Each of a robot's three main axes needs a last stop, in case the control fails. The stop is a pin in one iron casting that runs against a lug on the next.

The casting has a blind hole, reamed to 13.98 and 30 deep. Above its face a polyurethane sleeve, 20 high with a 13.5 bore, is pushed over the pin to soften the blow. The other link passes 26 mm above the face. On the third axis it carries the wire feeder's bracket, whose edge comes as near as 23 at the end of travel.

If the sleeve isn't enough, the pin has to give way before the castings do: at about 30 kN, with the force at the sleeve's mid-height. It must bend and stay in one piece. A fitter then replaces it. Three per robot, 1,200 a year.

This pin is a fuse, so its yield matters more than its strength. With the force 10 mm above the face, a 14 mm round bends through at 14³/6 × yield / 10. For 30 kN that asks for about 650 MPa. 42CrMo4 tempered to order can be had at that level and is tough enough to fold without snapping. Stock bar of this size won't do: quenched and tempered, it yields at 900 MPa or more, and the pin would hold out to 41 kN. The order must ask for a yield of 600 to 700 MPa, which bends at 27 to 32 kN. A hardened dowel would break and fly off.

In shear the same section holds about 58 kN, so it does bend first.

I turn it to 14.02, which is 0.04 tight in the reamed hole, and it needs no thread or screw. The sleeve stretches half a millimetre over it and grips by itself. A bent pin is too tight to pull out of its blind hole: the fitter saws it off at the face, drills it out at 13 and picks out the thin shell that is left.

The length is 52: 30 in the iron and 22 above it, 2 more than the sleeve and 4 short of the passing link, or 1 at the feeder's bracket, so it can't be longer. Both ends have a 1 mm chamfer, so either can go in first. It is blackened against rust.

The part in FreeCAD (millimetres):

```python
"""Stop pin, along z from its inner end at z = 0; the casting's face lies at z = 30."""

import FreeCAD as App
import Part
from FreeCAD import Vector

PRESS = 0.02  # the pin's oversize; its hole is as much under 14
STOP_PIN_D = 14
STOP_PIN_L = 52

piece = Part.makeCylinder((STOP_PIN_D + PRESS) / 2, STOP_PIN_L)
rims = [e for e in piece.Edges if isinstance(e.Curve, Part.Circle)]

result = piece.makeChamfer(1, rims)
Part.show(result)
```
